- Locks the tilt of a floor scrubber's handle. Two identical pins point outwards from the middle, and the operator draws them in by hand.
- Datum: the handle's mid-plane, measured outwards along the pin.
- Guide: a tube with an 11.4 mm bore that ends at 118 mm. The thumb screw passes through a slot in it, 6 mm wide and from 23 to 35 mm, whose ends stop the screw.
- Fixed plate: from 119 to 123 mm, with 11.8 mm holes to drop into. The pin must not stand out beyond it.
- Spring: 10 mm outside, pressing on the pin's inner end at 22 mm.
- Thumb screw: M5, square to the pin at 32 mm. It draws the pin in by 6 mm.
- Side load at the plate: about 82 N.
- Occasional splashes.
- 4,000 a year.

With 82 N on a section of 95 mm² the shear stress is below 1 MPa, so strength doesn't decide the size. The guide and the cross hole do. The pin is 11 mm bright bar, used at its drawn diameter, so only the ends and one hole need machining. Free-cutting steel 11SMnPb30 suits the facing and tapping, and zinc plating protects it.

The pin is 100 mm long. At 101 mm it would reach from the spring's end at 22 mm to 123 mm, level with the plate's far side. But the spring pushes it on until the 5 mm screw meets the slot's end at 35 mm. The screw is then at 32.5 mm, and the tip of a 101 mm pin would be at 123.5 mm, 0.5 mm out of the plate. The tip of the 100 mm pin rests at 122.5 mm, 0.5 mm inside the plate's far side, and drawn in by 6 mm it is at 116.5 mm, 2.5 mm clear of the plate.

The outer end has a 1 mm chamfer that leads it into the hole. The M5 cross hole is 10 mm from the inner end and goes right through, which makes it easy to tap.

CAD program (CadQuery, mm):

```python
"""Lock pin. z runs outwards from its inner end, which is 22 mm from the handle's mid-plane."""

import cadquery as cq

LOCK_PIN = (11, 100)  # at rest the spring holds it 0.5 mm further out, at the slot's end
THUMB_Y = 32
LOCK_SPRING = (10, 1, 44)

r, length = LOCK_PIN[0] / 2, LOCK_PIN[1]
pin = cq.Workplane("XY").circle(r).extrude(length).faces(">Z").edges().chamfer(1)
bore = (
    cq.Workplane("YZ", origin=(0, 0, THUMB_Y - LOCK_SPRING[2] / 2))
    .circle(5 / 2)
    .extrude(8, both=True)
)

result = pin.cut(bore)
```
